A gear case inside a wheel has to be closed on its outer side. Distances run outward from the case's shoulder, which is 114.6 mm across.

- Case: boss of 86.08 js7, 7.8 long, with an O-ring round it. Six screw heads are sunk in the shoulder on a 102 mm circle and should be covered.
- Wheel: its 115 mm bore slides over case and cap; its outer face lies at 5.
- A hardened 5 mm shaft end stops at 7.8, turns at 3,125 rpm against the cap, and may lean on it lightly.
- Grease stays in; dust and mop water stay out.
- With the wheel off, hand tools must remove it.
- At most 10 mm proud of the wheel.
- 600 a year.

Screws of its own would fit between the six heads, which stand 51 mm apart, but a press fit saves them and their tapped holes, so the cap has none. Bored 86 H7, it presses on the boss with 0.03 to 0.10 mm of interference, and the O-ring seals the joint. It is C45, turned from a sawn slice. Plastic would creep off such a fit, and the shaft's end would wear into it.

The rim is 114.6 mm across, level with the case, so that the wheel slides over both. Under it, a step of 108 mm diameter and 1.5 mm height leaves a slot where a lever lifts the cap off.

The floor lies 8 mm deep, 0.2 mm beyond the boss and the shaft's end, so the rim seats first. The floor is 3 mm thick. From the wheel's face outward the cap narrows to 93 mm, and it stands 6 mm proud.

CAD program (OpenSCAD, mm):

```openscad
// Hub cap. It is pressed on over the case's screws, and is levered off by the step under its rim.
//
// Sizes ending in _S run outward from the middle between the two drive wheels; the case's shoulder lies at 171 there, and at z = 0 in the part.

$fn = 192;

LEAD_IN = 0.5;
CAP_S = 171;
CAP_BORE = 86;
CAP_FLOOR_S = 179;
PRY_D = 108;
PRY_GAP = 1.5;
CASE_D = 114.6;
CAP_D = 93;
CAP_END_S = 182;
WHEEL_S = 120;
WHEEL_W = 56;

face = WHEEL_S + WHEEL_W - CAP_S;
floor_z = CAP_FLOOR_S - CAP_S;
end = CAP_END_S - CAP_S;

module cap() {
    rotate_extrude()
        polygon([
            [CAP_BORE / 2, LEAD_IN],
            [CAP_BORE / 2 + LEAD_IN, 0],
            [PRY_D / 2, 0],
            [PRY_D / 2, PRY_GAP],
            [CASE_D / 2, PRY_GAP],
            [CASE_D / 2, face - LEAD_IN],
            [CASE_D / 2 - LEAD_IN, face],
            [CAP_D / 2, face],
            [CAP_D / 2, end - LEAD_IN],
            [CAP_D / 2 - LEAD_IN, end],
            [0, end],
            [0, floor_z],
            [CAP_BORE / 2, floor_z]
        ]);
}

cap();
```
